- Job: divides a pump chamber, with the impeller below and delivery pressure above. Heights are from the top face of the pump bottom, on which it lies.
- Clamped at the edge by a shoulder at +3, between radii 43.7 and 45.1 mm.
- Centre: a fixed shroud, radius 14.5 mm at 0 and 14.6 mm at +8. Little may leak past it.
- Impeller: 65 mm across, its back vanes reaching to -1.9.
- Delivery: comes up from the volute outside radius 36.2 mm, between -40 and +20°, toward a riser above.
- Three screw lugs, radius 3.5 mm, at 41.4 mm from the axis and 25, 140 and 250°; they reach down to 0.
- Up to 0.5 bar more above than below near the centre; coolant to 50 °C.
- Quantity: 6,000 a year.

It needs a good seal at the centre, a way through for the delivery, and no fasteners. PP-GF30 from a straight-pull mould gives all three.

The plate is 3 mm thick, to fill the space under the shoulder. Its rim is 89.6 mm across, so about 1 mm is trapped wherever the edge isn't cut away.

At the centre a collar rises 6 mm along the shroud. Its bore has the shroud's taper and runs 0.04 mm clear a side, so the leak path is long and narrow. Sizes near 29 mm in moulded PP-GF30 commonly vary by ±0.1 mm, more than the 0.08 mm clear across, so the mould's core has to start a little large and be trimmed after the first shots until the bore suits the shroud. The collar also stiffens the inner edge, where the pressure pushes the plate toward the back vanes. How far it sags into the 1.9 mm gap has to be tested.

A window from -40 to 25°, outside radius 36.2 mm, lets the delivery through and is open at the rim. Notches clear the lugs by 0.15 mm. They are unevenly spaced, so with the collar up the window can only lie under the riser. Upside down, the plate passes over the lugs too, with its window at 5 to 70°. The collar then reaches to -3, which is 1.1 mm into the back vanes, and the impeller binds. So the plate must be fitted collar up, and the impeller turned by hand before the pump is closed.

The part in CadQuery (millimetres):

```python
"""Chamber plate. Covers the volute but for a window under the riser; the impeller's back vanes run beneath it.

Heights here are from the pump's feet: the brief's 0, the top face of the pump bottom, is at LIP_Z = 30.
"""

import math
import cadquery as cq

SLIP_FIT = 0.04
SHROUD_R = (12, 14.5)
ROOM_R = 43
LIP_R = 45
LIP_Z = 30
BOSS_CIRCLE, BOSS_R, BOSS_ANGLES = 41.4, 3.5, (25, 140, 250)  # uneven, so that the volute fits only under the riser
VOLUTE = ((34, -50), (34.9, 25), (35.8, 100), (37.4, 250), (ROOM_R, 310))  # radius and angle, from the tongue on
WINDOW_FROM = -40
PARTITION_T, PARTITION_COLLAR = 3, (17, 6)
VANE_T = 2.2
PARTITION_TOP = LIP_Z + PARTITION_T


def polar(radius, angle):
    return radius * math.cos(math.radians(angle)), radius * math.sin(math.radians(angle))


def screw_lugs(grow=0):
    width = 2 * (BOSS_R + grow)
    lugs = cq.Workplane("XY")
    for angle in BOSS_ANGLES:
        lug = (
            cq.Workplane("XY", origin=(0, 0, LIP_Z))
            .transformed(rotate=(0, 0, angle))
            .center(LIP_R, 0)
            .slot2D(2 * (LIP_R - BOSS_CIRCLE) + width, width)
            .extrude(PARTITION_T)
        )
        lugs = lugs.add(lug)
    return lugs.combine()


rim, bore, (collar, height) = LIP_R - 0.2, SHROUD_R[1] + SLIP_FIT, PARTITION_COLLAR
plate = (
    cq.Workplane("XZ")
    .polyline([
        (bore, LIP_Z),
        (rim - 0.1, LIP_Z),
        (rim, PARTITION_TOP),
        (collar + 0.1, PARTITION_TOP),
        (collar, LIP_Z + height),
        (bore + 0.075, LIP_Z + height),
    ])
    .close()
    .revolve(360, (0, 0), (0, 1))
    .edges(cq.selectors.RadiusNthSelector(3))  # foot of the collar
    .fillet(1)
)

window = (
    cq.Workplane("XY", origin=(0, 0, LIP_Z))
    .polyline([(0, 0), polar(2 * rim, WINDOW_FROM), polar(2 * rim, BOSS_ANGLES[0])])
    .close()
    .extrude(PARTITION_T)
    .cut(cq.Workplane("XY", origin=(0, 0, LIP_Z)).circle(VOLUTE[0][0] + VANE_T).extrude(PARTITION_T))
)

result = plate.cut(window.union(screw_lugs(0.15)))
```
